Under a grapple's frame hang grease nipples and hoses, and the load gets pushed up against them. Design the guard that keeps it off. Datum: the middle between the jaw pivots, which lie at y = ±90; x runs along them.

- It bears upward on the frame at z = -98: on two webs, x = ±87 to ±112, each 250 mm long in y, and on two end plates, x = ±186 to ±211, each 100 mm long.
- A 10 mm lug on the outside of each end plate carries it, and needs a footing there.
- Four jaw ribs, 25 mm thick and centred on x = ±149, swing through this level on both sides. They stay more than 35 mm from y = 0.

Worst load: the full 45 kN pressed up between the webs. It comes off for hose work. 40 a year.

One folded plate does the job: 10 mm thick, of S700MC, laser-cut in the flat with its slots, then bent twice.

The clear span between the webs is 174 mm. Spread over it, 45 kN gives 45,000 × 174 / 8 = 979,000 N·mm. On a 250 mm width of 10 mm plate that is about 235 MPa, below the 355 MPa at which S355 yields. But a single stone can bring the whole load to the middle: 45,000 × 174 / 4 = 1,958,000 N·mm, which is 470 MPa on the same width, and more right under the stone.

In S355 the guard would be at least 115 MPa short and would bend up toward the hoses. So the plate is S700MC. That yields at about 680 MPa, which leaves 210 MPa for the peak under the stone, so no stiffeners are needed. In return it wants wider bends: 2.5 times its thickness on the inside, which is 25 mm.

The guard is 442 mm long, which covers the end plates and gives each lug its 10 mm footing. The bends lie at y = ±145. From there wings turn up at 48 degrees, to keep rubble from coming in over the edge, with a 25 mm inside radius.

Four slots, 37 mm wide, leave each rib 6 mm on both sides. They run out through the wings, so the ribs can swing in from outside. A 70 mm bridge in the middle keeps the guard in one piece, and the slots' inner corners have 10 mm radii.

The part in FreeCAD (millimetres):

```python
"""Belly guard, of S700MC. It keeps the load off the pivots' nipples and the hoses."""

from math import cos, radians, sin, tan
import FreeCAD as App
import Part
from FreeCAD import Vector


def polar(radius, angle, centre=Vector(0, 0, 0)):
    return centre + Vector(0, radius * cos(radians(angle)), radius * sin(radians(angle)))


PLATE = 25
HUB_L = 70
SHIM_ROOM = 2
FORK_X = HUB_L / 2 + SHIM_ROOM  # from the middle of a hub to the plates beside it
WEB_X = 87  # inner face of the webs
HUB_X = WEB_X + PLATE + FORK_X
FACE_X = HUB_X + FORK_X
BELLY_Z, BELLY_HALF, BELLY_WING, BELLY_ANGLE, BELLY_T, BELLY_BEND = -98, 145, 65, 48, 10, 25  # inner face of the guard under the pivots; S700MC wants a bend of 2.5 times its thickness
BELLY_SLOT = 37
BELLY_BRIDGE = 70
BELLY_L = 2 * (FACE_X + PLATE + BELLY_T)


def belly_slots(reach):
    """The slots for the four ribs, from the bridge in the middle outward."""
    slot = Part.makeBox(BELLY_SLOT, reach, -2 * BELLY_Z, Vector(-BELLY_SLOT / 2, -reach / 2, 2 * BELLY_Z))
    slot = slot.makeFillet(BELLY_T, [e for e in slot.Edges if e.BoundBox.ZLength > 1])
    y = (BELLY_BRIDGE + reach) / 2
    return [slot.translated(Vector(i * HUB_X, j * y, 0)) for i in (-1, 1) for j in (-1, 1)]


def bend(shape, point, radius):
    """Round the edges along x through the point and its mirror image."""
    edges = [
        e for e in shape.Edges
        if e.BoundBox.XLength > BELLY_L / 2
        and abs(abs(e.CenterOfMass.y) - point.y) < 0.01
        and abs(e.CenterOfMass.z - point.z) < 0.01
    ]
    return shape.makeFillet(radius, edges)


corner = Vector(0, BELLY_HALF, BELLY_Z)
tip, back = polar(BELLY_WING, BELLY_ANGLE, corner), polar(BELLY_T, BELLY_ANGLE - 90)
heel = corner + Vector(0, BELLY_T * tan(radians(BELLY_ANGLE / 2)), -BELLY_T)

side = [corner, tip, tip + back, heel]
other_side = [Vector(0, -p.y, p.z) for p in reversed(side)]
points = [Vector(0, 0, BELLY_Z)] + side + [Vector(0, 0, heel.z)] + other_side
profile = Part.Face(Part.makePolygon(points + points[:1]))
profile.translate(Vector(-BELLY_L / 2, 0, 0))

guard = profile.extrude(Vector(BELLY_L, 0, 0))
guard = bend(guard, corner, BELLY_BEND)
guard = bend(guard, heel, BELLY_BEND + BELLY_T)
guard = guard.cut(belly_slots(2 * BELLY_HALF))

result = guard
Part.show(result)
```
